Design the cross wall behind the drive wheels of an AGV chassis. Datum: floor level on the centreline, x to the right seen from the front. It stands between side walls whose inner faces are at x ±279, on a floor plate with its top at z 29, under a top plate at z 362. The side walls' top flanges, 4 mm thick, reach in to x ±252.

On it sit:
- the lift shaft's flange bearing, centre x 0, z 285, two M8 at x ±38; 25 mm shaft, 1.9 kN vertical
- two spring brackets, M8 at x ±156 and ±196, z 159; each spring with its bump stop pushes up with at most 1.2 kN, 75 mm from the wall
- four electronic units at x −80, −30, 25, 80, M4 at z 50 and 210
- a switchgear tray, M4 at x 125 and 245, z 243

Three cable bundles in 36 mm grommets pass at z 300, x −185, 160 and 212. A screen housing passes through at x −279 to −217, z 182 to 316. Yearly need: 200.

Everything here bolts to a flat wall, so a flat laser-cut plate will do: 4 mm S235, welded to the floor and both side walls. Two tabs below and two on each flank drop into slots in floor and side walls and set its place without a fixture.

The top corners are notched to pass the side walls' flanges. The left edge is cut away to x −211, which leaves 6 mm beside the screen housing and 4 mm above and below it. The shaft gets a 36 mm hole, so a self-aligning bearing can find its line and the welded wall needs no boring.

Bearing and spring brackets have 9 mm clearance holes, since their nuts or threads lie beyond the wall. The light units and the tray get M4 threads in the plate, which spares nuts behind the wall. Two windows of 110 × 75 mm low down save weight; they end 24 mm below the bracket screws' axes.

The part in FreeCAD (millimetres):

```python
"""Rear bulkhead."""

import FreeCAD as App
import Part
from FreeCAD import Vector

BOTH = (-1, 1)  # left and right, or front and rear
CLEAR = {3: 3.4, 4: 4.5, 5: 5.5, 6: 6.6, 8: 9, 10: 11}  # ISO 273 clearance holes
HALF_WIDTH = 285
TOP_Z = 368
SKIN = 2
SCREEN_Z = 249
SCREEN_HIGH = 130
TOP_T = 6
FRAME_X = HALF_WIDTH - SKIN
FRAME_TOP = TOP_Z - TOP_T
PLATE = 4
FLOOR_Z = 25
FLANGE_X = 252
TAB, TAB_X, TAB_Z = 16, 150, (120, 330)  # tabs and slots locate the plates for welding
GROMMET_HOLE, GROMMET_Z, TRUNK_X, BATTERY_WAY_X, POWER_WAY_X = 36, 300, 185, 160, 212
SPRING_X = 176
PAD_Z = 83
PAD_T = 10
SPRING_FITTED = 112
BRACKET_BOLT = (20, 46)
CRANK_Z = 285
UNIT_BOLT_X = 38
SHAFT_WAY = 36
DRIVER_X = (-80, -30, 80)
DRIVER_Z = 130
DRIVER_EAR = 80
BRAKE_RELAY_X = 25
POWER_BOLT_X = (125, 245)
POWER_BOLT_Z = 243
FLOOR_TOP = FLOOR_Z + PLATE
WALL_X = FRAME_X - PLATE
SPRING_Z = PAD_Z + PAD_T
SPRING_TOP = SPRING_Z + SPRING_FITTED


def window(a, b, r):
    """A rounded opening between the corners a and b."""
    corner = Vector(min(a[0], b[0]), -PLATE, min(a[1], b[1]))
    box = Part.makeBox(abs(b[0] - a[0]), 2 * PLATE, abs(b[1] - a[1]), corner)
    edges = [e for e in box.Edges if abs(e.CenterOfMass.y) < 0.001 and e.BoundBox.YLength > PLATE
             and e.BoundBox.XLength < 0.001 and e.BoundBox.ZLength < 0.001]
    return box.makeFillet(r, edges)


def circles(points, d):
    return [Part.makeCylinder(d / 2, 2 * PLATE, Vector(x, -PLATE, z), Vector(0, 1, 0)) for x, z in points]


def tabs(points, size):
    """Tabs on a plate's edges."""
    return [Part.makeBox(size[0], PLATE, size[1], Vector(x - size[0] / 2, -PLATE / 2, z - size[1] / 2)) for x, z in points]


def grid(xs, ys):
    return [(x, y) for x in xs for y in ys]


def pair(value, middle=0):
    return middle - value, middle + value


BRACKET_BOLTS = [(x, SPRING_TOP - BRACKET_BOLT[1]) for middle in pair(SPRING_X) for x in pair(BRACKET_BOLT[0], middle)]


def bulkhead(windows, holes):
    """A cross wall, seen from the nose."""
    wall = Part.makeBox(2 * WALL_X, PLATE, FRAME_TOP - FLOOR_TOP, Vector(-WALL_X, -PLATE / 2, FLOOR_TOP))
    wall = wall.multiFuse(
        tabs(grid(pair(TAB_X), [FLOOR_TOP]), (TAB, 2 * PLATE))
        + tabs(grid(pair(WALL_X), TAB_Z), (2 * PLATE, TAB))
    ).removeSplitter()
    cuts = [window((s * (FLANGE_X - 3), FRAME_TOP - 12), (s * HALF_WIDTH, TOP_Z), 3) for s in BOTH]
    for a, b in windows:
        cuts.append(window(a, b, 10))
    for points, d in holes:
        cuts += circles(points, d)
    return wall.cut(cuts).removeSplitter()


def inner_holes(ways):
    lift = [([(0, CRANK_Z)], SHAFT_WAY), (grid(pair(UNIT_BOLT_X), [CRANK_Z]), CLEAR[8])]
    return lift + [(grid(ways, [GROMMET_Z]), GROMMET_HOLE), (grid(POWER_BOLT_X, [POWER_BOLT_Z]), 4)]


screen = ((-HALF_WIDTH - 10, SCREEN_Z - SCREEN_HIGH / 2 - 6), (-211, SCREEN_Z + SCREEN_HIGH / 2 + 6))
drivers = (grid((*DRIVER_X, BRAKE_RELAY_X), pair(DRIVER_EAR, DRIVER_Z)), 4)
brackets = (BRACKET_BOLTS, CLEAR[8])

result = bulkhead([screen, ((-230, 60), (-120, 135)), ((120, 60), (230, 135))], inner_holes((-TRUNK_X, BATTERY_WAY_X, POWER_WAY_X)) + [drivers, brackets])
Part.show(result)
```
